Two support posts stand on the 2 mm steel table of a small dumper and can each be pressed down with 60 N. Design the reinforcement under the table at that place. With the swivel axis as the origin, x to the rear and y to the right, M2 screws come up from below into the posts at (33.5, 9) and (24.5, 20.5). A frame rail stands at y 25.5, and the table ends at x 41. The swivel drive hangs below the table and takes all the room on the axis side of a line from (11, 25) to (31.5, 0.6). Sand and damp reach the underside. One is needed per machine, 200 a year.

The posts press on small spots of a thin table, so I add sheet only around them. A 1 mm plate of stainless 304, laser-cut and welded underneath, brings the thickness at the screws to 3 mm.

The outline is a four-sided patch. Its long slanted edge runs from (18, 24.9) to (31.5, 4.5), and stays at least 2.5 mm clear of the drive. Two other edges stop 0.6 mm short of the rail and 2 mm short of the table's end, which leaves a ledge for the weld there.

Two holes of 2.2 mm pass the M2 screws, whose heads then bear on the doubler instead of the table. The corners are rounded to 1 mm.

CAD program (CadQuery, mm):

```python
"""Right doubler."""

import cadquery as cq

SHEET = 1
M16 = 1.6
M2 = 2
M25 = 2.5
M3 = 3
CLEAR = {M16: 1.8, M2: 2.2, M25: 2.7, M3: 3.2}
DOUBLERS = {"Left doubler": [(12, -24.6), (21.5, -12.6), (30, -24.6)], "Right doubler": [(18, 24.9), (31.5, 4.5), (39, 4.5), (39, 24.9)]}
SUPPORTS = [(21, -21.8), (21, -16.6), (33.5, 9), (24.5, 20.5)]

points = DOUBLERS["Right doubler"]
thickness = SHEET
holes = SUPPORTS[2:]

result = (
    cq.Workplane("XY")
    .polyline(points)
    .close()
    .extrude(thickness / 2, both=True)
    .edges("|Z")
    .fillet(1)
    .faces(">Z")
    .workplane(origin=(0, 0, 0))
    .pushPoints(holes)
    .hole(CLEAR[M2])
)
```
